- Upright that joins a landing skid to the frame of a 67 kg drone.
- Heights are from the axis of the 5 mm bolt that holds the skid. The bolt runs fore and aft.
- Above: the flat underside of an aluminium frame rail, 34.9 mm wide, at +208 mm.
- Below: the skid, a 22.2 mm tube, comes up from underneath and ends at +35 mm.
- Around: a brace fitting with a 29.1 mm bore, from -23 to +23 mm, held by the same bolt.
- Hard landing on one corner at 2 g: 1.3 kN upward, with 330 N fore and aft at the bolt.
- The skid must be replaceable. Wet grass, mud and grit.
- 200 needed a year.

A round tube suits both the skid inside and the brace fitting outside. I take 28.6 x 3 mm in 6061, 231 mm long, cut square and welded to the rail. It leaves 3 mm of rail on each side for the weld.

At the weld the sideways load gives 330 N x 0.208 m = 69 N m. With a section modulus of 1,400 mm3 that is 49 MPa, plus 5 from the upward load, about half of what welded 6061 bears. The skid can add a moment of its own, so a drop test must confirm this.

The tube's own bore is 22.6 mm, too close for a bent skid. I drill it to 23 mm for 62 mm, after welding, so that the seat is true. That leaves 0.8 mm of play and ends 4 mm above the skid's tip. A 1 mm lead-in helps the skid in.

The upward load passes through the bolt in a 5.5 mm cross hole. Each wall there is 2.8 mm thick and bears 660 / (5 x 2.8) = 47 MPa.

CAD program (build123d, mm):

```python
"""Front leg, drawn lying down: x runs up from the bolt's axis, and the bolt lies along z."""

from build123d import *

INCH = 25.4
CLEAR = {3: 3.4, 4: 4.5, 5: 5.5, 6: 6.6, 8: 9.0}
MID_Z = 398
STEP = 175
FRONT_Z = MID_Z + STEP / 2
RAIL_H = 2.25 * INCH
LEG_D = 1.125 * INCH
LEG_WALL = 3
LEG_BORE, LEG_BORE_L, LEG_LEAD_IN = 23, 62, 1
TEE_FRONT_Z = 249
TEE_H = 46
UP = (0, 0, 1)
DOWN = (0, 0, -1)
AFT = (1, 0, 0)
ADD = Mode.ADD
CUT = Mode.SUBTRACT


def bosses(d, length, spots, way=UP, mode=ADD):
    """Cylinders that start at each spot."""
    add([Solid.make_cylinder(d / 2, length, Plane(spot, z_dir=way)) for spot in spots], mode=mode)


def holes(d, depth, spots, way=DOWN):
    bosses(d, depth, spots, way, CUT)


def lead_in(d, size, spots, way=DOWN):
    """A 90 degree countersink at the mouth of holes of diameter d."""
    add([Solid.make_cone(d / 2 + size, d / 2 - 0.5, size + 0.5, Plane(spot, z_dir=way)) for spot in spots], mode=CUT)


def round_tube(start, end, d, wall):
    """Round tube along X."""
    bosses(d, end - start, [(start, 0, 0)], AFT)
    holes(d - 2 * wall, end - start, [(start, 0, 0)], AFT)


FRONT_LEG_L = FRONT_Z - RAIL_H / 2 - TEE_FRONT_Z
length = FRONT_LEG_L

with BuildPart() as p:
    round_tube(-TEE_H / 2, length, LEG_D, LEG_WALL)
    holes(LEG_BORE, LEG_BORE_L, [(-TEE_H / 2, 0, 0)], AFT)
    lead_in(LEG_BORE, LEG_LEAD_IN, [(-TEE_H / 2, 0, 0)], AFT)
    holes(CLEAR[5], LEG_D, [(0, 0, LEG_D / 2)])

result = p.part
```
